The hollow shoulder of a robot's arm has a round service opening, 296 mm across and centred on the shoulder joint's axis, in a flat machined face about 350 mm across, and this part closes it against splashes and grit (IP54) over a soft seal. A 36 mm cable conduit enters here through a fitting with an M40 thread, and as the joint swings through 210° the conduit may only be twisted, not dragged sideways. It carries no more than the conduit's pull, is taken off for cable work, lies where people touch it, and is made 200 times a year.

To be only twisted, the conduit has to enter on the joint's own axis, so the fitting's 40.5 mm hole sits in the exact centre of a disc. A flat disc is enough, because the load is just the conduit's pull; 2 mm steel sheet, laser-cut, needs no tooling.

The disc is 332 mm in diameter. That gives an 18 mm band round the 296 mm opening for the seal and stays inside the machined face. Six M5 screws on a 316 mm circle run near the middle of that band, 10 mm from the opening and 8 mm from the rim.

The outer edge gets a 0.5 mm chamfer, since hands meet it, and the disc is powder-coated against the wet.

The part in CadQuery (millimetres):

```python
"""Shoulder cover."""

import cadquery as cq

EDGE_BREAK = 0.5  # on cut edges that a hand meets
CLEARANCE = {3: 3.4, 4: 4.5, 5: 5.5, 6: 6.6, 8: 9, 10: 11, 12: 13.5, 16: 17.5}
SHEET = 2
SHOULDER_BOSS = (190, 190, 296, 36)  # radius, thickness, mouth, floor
GLAND_HOLE = 40.5

mouth = SHOULDER_BOSS[2]

# The conduit enters on the joint's axis, so that the joint only twists it
cover = (
    cq.Workplane("XY")
    .circle((mouth + 36) / 2)
    .extrude(SHEET)
    .faces(">Z")
    .edges()
    .chamfer(EDGE_BREAK)
    .faces(">Z")
    .workplane(origin=(0, 0, SHEET))
    .hole(GLAND_HOLE)
    .faces(">Z")
    .workplane(origin=(0, 0, SHEET))
    .polarArray((mouth + 20) / 2, 30, 360, 6)
    .hole(CLEARANCE[5])
)

result = cover
```
